This is the roof of a racing quadcopter; 2,000 a year. Datum is the centre of four posts, 5 mm thick with M3 threads, at (±14.25, ±41) mm. The nose points to -y.

A camera 21 mm square sits on the centre line between the front posts. Its pivot is at y = -33, 10.6 mm below your underside, and it tilts nose-up by as much as 45°, so its top corner rises through your level. Behind it a video unit of 44 x 38 x 14.5 mm hangs against the underside on two tapes, each 6 x 36 mm, centred at (±14.25, 16). The unit gives off up to 9.6 W and likes air.

In a crash the video set pulls with 9 N. Propeller discs of 130 mm turn about (±72, ±82); stay outside them in plan. Keep it light.

The load is small, so mass and openings decide the shape. I mill the plate from 2 mm 7075-T6 sheet, 35 mm wide and about 89 mm long, with four 3.2 mm holes for the post screws. The corners are rounded closely round the posts and stay more than 2 mm outside the propeller discs.

A notch 21.6 mm wide runs from the front edge back to y = -21.5. The camera has 0.3 mm a side, and at 45° its top corner stands well ahead of the notch's 5 mm corner radii. A leg 6.75 mm wide remains on each side to reach the front posts.

I cut seven slots, 21.5 x 1.5 mm at a pitch of 7 mm. Six lie over the video unit and open its top to the air; together the seven save about 1 g. They end 0.5 mm short of the tapes, which keep their full bonding area. The upper outer edge is chamfered 0.4 mm for the hands. The rear edge is hollowed.

CAD program (CadQuery, mm):

```python
"""Top plate."""

import cadquery as cq

STANDOFF_X, STANDOFF_Y = 14.25, 41
M3_CLEAR = 3.2
EDGE_BREAK = 0.4
TOP_T, TOP_EDGE, TOP_HOLLOW = 2, 3.3, 2.8
CAMERA_NOTCH_W, CAMERA_NOTCH_Y, CAMERA_NOTCH_R = 21.6, -21.5, 5  # a 21.1 camera tilts up into it, to 45 degrees
SLOTS, SLOT_L, SLOT_W, SLOT_PITCH, SLOT_MID_Y = 7, 21.5, 1.5, 7, 10.4


def about_y(half):
    return half + [(-x, y) for x, y in reversed(half) if x]


side, end, notch = STANDOFF_X + TOP_EDGE, STANDOFF_Y + TOP_EDGE, CAMERA_NOTCH_W / 2
outline = about_y([(0, end - 1.4 * TOP_HOLLOW), (side, end + 0.5 * TOP_HOLLOW), (side, -end), (notch, -end),
                   (notch, CAMERA_NOTCH_Y)])

hollow_corner = cq.selectors.BoxSelector((-1, 0, 0), (1, end, TOP_T))
notch_corners = cq.selectors.BoxSelector((-notch - 1, CAMERA_NOTCH_Y - 1, 0), (notch + 1, CAMERA_NOTCH_Y + 1, TOP_T))

plate = (
    cq.Workplane("XY")
    .polyline(outline)
    .close()
    .extrude(TOP_T)
    .edges("|Z").edges(hollow_corner).fillet(32)
    .edges("|Z").edges(notch_corners).fillet(CAMERA_NOTCH_R)
    .edges("|Z").edges(">Y or <Y").fillet(TOP_EDGE)
    .faces(">Z").edges().chamfer(EDGE_BREAK)
)

slots = (
    cq.Workplane("XY", origin=(0, SLOT_MID_Y, 0))
    .rarray(SLOT_L, SLOT_PITCH, 1, SLOTS)
    .slot2D(SLOT_L, SLOT_W)
    .extrude(TOP_T)
)
outer_holes = (
    cq.Workplane("XY")
    .rarray(2 * STANDOFF_X, 2 * STANDOFF_Y, 2, 2)
    .circle(M3_CLEAR / 2)
    .extrude(TOP_T)
)

result = plate.cut(slots).cut(outer_holes)
```
